This is the outboard half of a drone arm's folding joint: 12,000 a year, four to a drone. Datum: the arm's axis, x outward from the pivot.

- The pivot is a vertical M5 screw at y = 23, in bushes of 7 mm outside diameter. The fold is 135 degrees.
- The fixed half's lugs leave 33 mm between them at the pivot and 32.5 mm at y = 0. A 2 mm friction washer goes on each side, squeezed by 0.4 mm.
- A 35 mm carbon tube starts at x = 13 and is fixed in this piece.
- The fixed half fills y < 0 as far as x = 44. Together the halves form a 44 x 4 mm thread to x = 28, and a cone from 41.6 mm at x = 36 to 40 mm at x = 43.2. A nut sleeve closes on both, and slides off over this piece.
- A 12 mm cable braid passes at y = 4.

Full thrust bends the joint with 56 N m.

The form is half thread, half tube and a knuckle in one piece, so I mould it in PA6-GF30, parted through the arm's axis.

To x = 44.3 it is a half shell. From there to x = 60.5 it is a full ring, 40 mm outside with a wall of about 2.3 mm. The carbon tube sits 47.5 mm deep, with 0.3 mm on the diameter for epoxy. Six drilled rivet holes back up the glue. They are sunk so that the heads stay below the surface and the sleeve passes over them.

The split face stops at y = 0.8. The halves never meet there, so the sleeve's force goes into clamping the tube.

The knuckle is 14 mm across and 29.8 mm high, which leaves 1.6 mm for each 2 mm washer. Its web is 32.4 mm high. It enters the 32.5 mm gap as the arm opens and keys the halves against vertical play. Between the knuckle and the arm's axis, an arched throat 25 mm wide lets the cables through.

CAD program (build123d, mm):

```python
"""Moving hinge."""

import functools
import math
from build123d import *

TIP_R = 645
PIVOT_R, PIVOT_Y = 322, 23  # fold pivot, along and beside the arm
LEAST_DRAFT = 0.6
LEAST_SLOPE = math.tan(math.radians(LEAST_DRAFT))
LEAD_IN = 0.5
OUTER_D = 35
OUTER_LENGTH = 310
OUTER_FROM = TIP_R - OUTER_LENGTH - PIVOT_R
RIVET_HOLE = 3.3
FLANGE_TO = 7
LUG_Z = 16.5
KNUCKLE_R, KNUCKLE_Z, KNUCKLE_BLENDS = 7, 16.2, (3, 1.2)  # its blends into the web's back and into the thread's neck
ROOF_POCKETS, ROOF_POCKET_X, ROOF_POCKET = [(2.4, 18.5), (7.2, 17.5), (12, 15)], 6, (3, 2)  # in the throat's roof: z, floor; size
THROAT = (25, 30)
THROAT_TOP = 15
DRAG = 2
DRAG_SQUEEZE = 0.4
KNUCKLE_END, DRAG_ROOM = LUG_Z - DRAG + DRAG_SQUEEZE, KNUCKLE_R + 0.5
BUSH_D = 7
BUSH_LENGTH = 8
PIVOT_HOLE = 5.6
THREAD_D, THREAD_PITCH, THREAD_DEPTH, THREAD_FROM, THREAD_TO, THREAD_ROOT, THREAD_FLANK = 44, 4, 1.2, 9.5, 28, 1.3, 30
THREAD_FILLET = 0.7
NOSE_TO, RING_TO, BOND, END_GAP = 44, 60.5, 0.3, 0.3
SPLIT_GAP = 0.8
SPIGOT_D, RING_D, CONE_FROM, CONE_RUN = THREAD_D - 2 * THREAD_DEPTH, 40, 36, 4.5  # the sleeve's cone: its length for each mm of diameter
CONE_TO = CONE_FROM + CONE_RUN * (SPIGOT_D - RING_D)
TUBE_RIVETS, TUBE_RIVET_ANGLES = (33, 53), (-65, 0, 65)  # through the moving half and the carbon tube, under the sleeve
SUNK_HEAD_D, SUNK_HEAD_R = 5.8, 19.5  # their 90 degree heads: across, and from the arm's axis


def ruled(*faces):
    return Solid.make_loft([f.outer_wire() for f in faces], ruled=True)


def helical(base, tip, land, flank, pitch, start, turns, radius=0):
    """A right-handed ridge or groove about Z, turn by turn: from the radius base to its land at the radius tip, rising from start on +X."""
    foot = base + math.copysign(0.2, base - tip)
    half = land / 2 + math.tan(math.radians(flank)) * abs(foot - tip)
    section = Face(Wire.make_polygon([(foot, 0, -half), (tip, 0, -land / 2), (tip, 0, land / 2), (foot, 0, half)]))
    if radius:
        section = section.fillet_2d(radius, [v for v in section.vertices() if abs(v.X - tip) < 0.01])
    turn = Solid.sweep(section, Edge.make_helix(pitch, pitch, base), is_frenet=True)
    return [Pos(0, 0, start + k * pitch) * turn for k in range(turns)]


def revolved(points, axis=Axis.Z):
    """A profile of (radius, height) turned about Z, or of (length, radius) about X."""
    with BuildPart() as part:
        with BuildSketch(Plane.XZ if axis == Axis.Z else Plane.XY):
            Polygon(*points, align=None)
        revolve(axis=axis)
    return part.part


def pin(d, start, way, length):
    return Solid.make_cylinder(d / 2, length, Plane(start, z_dir=way))


def cone(d0, d1, start, way, length):
    return Solid.make_cone(d0 / 2, d1 / 2, length, Plane(start, z_dir=way))


def lead_in(d, mouth, way):
    return cone(d + 2 * LEAD_IN, d, mouth, way, LEAD_IN)


def side_box(x0, x1, y0, y1, z0, z1):
    return Solid.make_box(x1 - x0, y1 - y0, z1 - z0, Plane((x0, y0, z0)))


TUBE_WAYS = [Vector(0, 1, 0).rotate(Axis.X, angle) for angle in TUBE_RIVET_ANGLES]
ALONG_ARM = Rot(0, 90, 0) * Rot(0, 0, 180)  # turns Z along the arm, and X up


@functools.cache
def threaded_spigot():
    """The threaded and coned body that the two hinge halves make up between them."""
    r = THREAD_D / 2
    with BuildPart() as part:
        add(revolved([(FLANGE_TO, 0), (FLANGE_TO, r), (THREAD_TO - THREAD_DEPTH, r), (THREAD_TO, SPIGOT_D / 2),
                      (CONE_FROM, SPIGOT_D / 2), (CONE_TO, RING_D / 2),
                      (RING_TO - 0.4, RING_D / 2 - 0.15), (RING_TO, RING_D / 2 - 0.55), (RING_TO, 0)], Axis.X))
        for turn in helical(r, r - THREAD_DEPTH + 0.1, THREAD_ROOT, THREAD_FLANK, THREAD_PITCH, THREAD_FROM, 5, THREAD_FILLET):
            add(ALONG_ARM * turn, mode=Mode.SUBTRACT)
    return part.part


def throat():
    """The leads' way through the moving half, and the pockets in its roof. It flares toward the fixed half, where the leads bend round it."""
    def section(x, width, top):
        r = width / 2
        arch = Edge.make_three_point_arc((x, top - r, r), (x, top, 0), (x, top - r, -r))
        corners = [arch @ 1, Vector(x, -r, -r - 0.2), Vector(x, -r, r + 0.2), arch @ 0]
        return Face(Wire([arch, *(Edge.make_line(a, b) for a, b in zip(corners, corners[1:]))]))

    narrow, wide = THROAT
    with BuildPart() as part:
        add(ruled(*(section(x, width, THROAT_TOP + rise) for x, width, rise in
                    ((-4, narrow, 0.9), (1, narrow, 0.5), (FLANGE_TO, narrow, 0), (FLANGE_TO + 3, wide, 0.6), (OUTER_FROM, wide, 0.6)))))
        for z, floor in ROOF_POCKETS:
            with BuildSketch(Plane.XZ.offset(-floor)):
                with Locations((ROOF_POCKET_X, z), (ROOF_POCKET_X, -z)):
                    Rectangle(*ROOF_POCKET)
            extrude(amount=floor, taper=-LEAST_DRAFT)
    return part.part


def knuckle_neck():
    """Where the thread's neck runs into the knuckle's web, in a blend."""
    r, blend = THREAD_D / 2, KNUCKLE_BLENDS[1]
    with BuildPart() as part:
        with BuildSketch():
            with Locations((KNUCKLE_R - 1, 0)):
                Rectangle(1 + blend, r + blend, align=Align.MIN)
            with Locations((KNUCKLE_R + blend, r + blend)):
                Circle(blend, mode=Mode.SUBTRACT)
        revolve(axis=Axis.X)
        add(side_box(0, OUTER_FROM, SPLIT_GAP, 30, -KNUCKLE_Z, KNUCKLE_Z), mode=Mode.INTERSECT)
    return part.part


drilled = True

tangent = Vector(0, PIVOT_Y) + Vector(KNUCKLE_R, 0).rotate(Axis.Z, LEAST_DRAFT)
with BuildPart() as part:
    # half shell and ring round the carbon tube
    add(threaded_spigot())
    add([side_box(0, NOSE_TO + END_GAP, -30, SPLIT_GAP, -30, 30), side_box(0, FLANGE_TO + END_GAP, -30, 30, -30, 30),
         pin(OUTER_D + BOND, (OUTER_FROM, 0, 0), (1, 0, 0), RING_TO), lead_in(OUTER_D + BOND, (RING_TO, 0, 0), (-1, 0, 0))], mode=Mode.SUBTRACT)
    # knuckle, on a web that reaches down to the split
    with BuildSketch() as plan:
        with Locations((0, PIVOT_Y)):
            Circle(KNUCKLE_R)
        Polygon(tangent, (0, PIVOT_Y), (-1, PIVOT_Y - 5), (2, SPLIT_GAP), (tangent.X + LEAST_SLOPE * (tangent.Y - SPLIT_GAP), SPLIT_GAP), align=None)
        fillet(plan.vertices().sort_by_distance((0, PIVOT_Y - KNUCKLE_R))[0], KNUCKLE_BLENDS[0])
    extrude(amount=KNUCKLE_Z, both=True)
    add(knuckle_neck())
    add([throat(), pin(PIVOT_HOLE, (0, PIVOT_Y, -20), (0, 0, 1), 40)], mode=Mode.SUBTRACT)
    for side in (1, -1):
        add([side_box(-10, FLANGE_TO + END_GAP, PIVOT_Y - DRAG_ROOM, 40, *sorted((side * KNUCKLE_END, side * LUG_Z))),
             pin(BUSH_D, (0, PIVOT_Y, side * KNUCKLE_END), (0, 0, -side), BUSH_LENGTH)], mode=Mode.SUBTRACT)
    if drilled:  # the rivets' holes, sunk so deep that the sleeve passes over their heads
        point = SUNK_HEAD_R - SUNK_HEAD_D / 2
        hole = revolved([(0, 0), (RIVET_HOLE / 2, 0), (RIVET_HOLE / 2, point + RIVET_HOLE / 2), (THREAD_D / 2 - point, THREAD_D / 2), (0, THREAD_D / 2)])
        add([Plane((x, 0, 0), z_dir=way) * hole for x in TUBE_RIVETS for way in TUBE_WAYS], mode=Mode.SUBTRACT)

result = part.part
```
